Two side pieces carry the antennas behind a quadcopter's deck. This note is for the right one, 3,000 a year.

Datum: the axis of the right rear post, at deck level; y aft, z up, in mm. The post is 4.6 across and 23 high between deck and top plate. Your part goes on from above, before the top plate. The deck ends at y 4.8.

The two sides carry these parts. The tray's lug and the seat's foot lie between them and end 4.8 inboard of the post's axis; the rod runs out through both:
- a receiver tray, with 2.5 mm screws from outside at (y, z) 13.0, 6.8 and 17.8, 3.4; its box reaches out over your part, to 0.6 inboard of the post's axis, and its floor starts at 12.8, 11.3 and falls aft at 35 degrees;
- an antenna seat, with a tenon 4 x 10 and 1.9 long, centred at 8.7, 11.1, its long side leaning aft 27 degrees; a tube for a whip antenna, 4.4 across and at the same lean, also stands over your part, its axis 3.1 inboard of the post's and its lower end centred at 5.4, 19.7;
- a crosswise antenna rod, 4.9 across, at 14.1, -3.1, which must not slide.

All this weighs about 16 g; a drop at 100 g puts 8 N on each side. Tail-first crashes are common.

It should fold in a crash and spring back, so it is TPU, injection moulded. A sleeve 7.3 mm across slips over the post for its whole 23 mm. That length resists the tail's tipping, and the plates above and below trap it, so it needs no screw of its own.

From the sleeve, a web 2.8 mm thick reaches aft, with its inner face 4.8 mm inboard of the post, against the tray and the seat. It has two 2.7 mm holes for the tray's screws and a mortise 2 mm deep, at 27 degrees, for the tenon. The long mortise keeps the seat from rocking.

A thicker outer layer, 3.7 mm, runs behind the deck's edge and down below deck level to the antenna rod. Its hole is 4.6 mm for a 4.9 mm rod, so the soft wall grips it. The mould parts through the sleeve, and a slide from each end forms its bore.

The part in CadQuery (millimetres):

```python
"""Right tail side, drawn as the left one and then mirrored.

x counts from the aircraft's middle and z from the floor: the brief's datum, the post's axis at deck level, is at (-11.3, 81.5, 18).
"""

import cadquery as cq

ARM_T = 5
MIDDLE_T = 2
STANDOFF_H = 23
Z_ARM = 11                                  # underside of the aircraft's arms, above the floor
Z_MOTOR = Z_ARM + ARM_T
Z_DECK = Z_MOTOR + MIDDLE_T
M25_CLEAR = 2.7
TAIL_X, TAIL_Y = 11.3, 81.5
TAIL_POST_D = 4.6
SLEEVE_D, TAIL_IN, TAIL_MID, TAIL_OUT = 7.3, 6.5, 9.3, 13
TAIL_OUTER = [(82, 29.9), (99, 18.2, 4), (100.5, 13, 3), (100, 10.3, 1.5), (91, 10.3), (86.7, 15.7), (86.7, Z_DECK + 0.2), (82, Z_DECK + 0.2)]
DIPOLE_AT = (95.6, 14.9)
DIPOLE_D = 4.6
TRAY_AT = (94.3, 29.3)
TRAY_LEAN = 35
TRAY_SCREWS = [(2.7, -3.6), (8.6, -3.6)]
SEAT_AT = (93, 44.5)
SEAT_LEAN = 27
TENON_AT, TENON = (4.5, -15), (4, 10)                       # long, so that the seat cannot rock on it
TRAY = cq.Location((0, *TRAY_AT), (-TRAY_LEAN, 0, 0))
SEAT = cq.Location((0, *SEAT_AT), (-SEAT_LEAN, 0, 0))


def side_view(x):
    """The plane at x on which outlines are drawn as (y, z)."""
    return cq.Workplane("YZ", origin=(x, 0, 0))


def outline(x, corners, thickness):
    """A plate from corners (y, z) or (y, z, radius), standing on the side view at x."""
    plate = side_view(x).polyline([c[:2] for c in corners]).close().extrude(thickness)
    for y, z, radius in [c for c in corners if len(c) > 2]:
        corner = cq.selectors.NearestToPointSelector((x + thickness / 2, y, z))
        plate = plate.edges("|X").edges(corner).fillet(radius)
    return plate


def in_tail(place, y, z):
    return (place * cq.Location((0, y, z))).toTuple()[0][1:]


web = [(83, 35.5), in_tail(SEAT, -2, -11.8), in_tail(SEAT, 0.2, -11.8), in_tail(SEAT, 0.6, -8.3), in_tail(SEAT, 8, -8.3)]
inner = [*web, in_tail(TRAY, 0, 0), in_tail(TRAY, 12, 0), (100, 17.8, 2), (86, 20.5), (83, 20.5)]

# fills the nook behind the sleeve
nook = outline(TAIL_MID, inner, TAIL_X - TAIL_MID).intersect(
    side_view(TAIL_MID)
    .center(TAIL_Y, Z_DECK + STANDOFF_H / 2)
    .rect(SLEEVE_D + 0.2, STANDOFF_H)
    .extrude(TAIL_X - TAIL_MID)
)

post = cq.Workplane("XY", origin=(TAIL_X, TAIL_Y, Z_DECK))
sleeve = post.circle(SLEEVE_D / 2).extrude(STANDOFF_H)
bore = cq.Workplane("XY", origin=(TAIL_X, TAIL_Y, Z_DECK)).circle(TAIL_POST_D / 2).extrude(STANDOFF_H)

holes = (
    side_view(TAIL_IN)
    .pushPoints([in_tail(TRAY, *at) for at in TRAY_SCREWS])
    .circle(M25_CLEAR / 2)
    .pushPoints([DIPOLE_AT])
    .circle(DIPOLE_D / 2)
    .pushPoints([(90, 18)])
    .circle(1.3 / 2)
    .extrude(10)
)

# mortise for the antenna seat
mortise = (
    side_view(TAIL_IN)
    .transformed(rotate=(0, 0, -SEAT_LEAN), offset=(*in_tail(SEAT, *TENON_AT), 0))
    .rect(*TENON)
    .extrude(2)
)

part = (
    outline(TAIL_IN, inner, TAIL_MID - TAIL_IN)
    .union(outline(TAIL_MID, TAIL_OUTER, TAIL_OUT - TAIL_MID))
    .union(nook)
    .union(sleeve)
    .cut(bore)
    .cut(holes)
    .cut(mortise)
)

result = part.mirror("YZ")
```
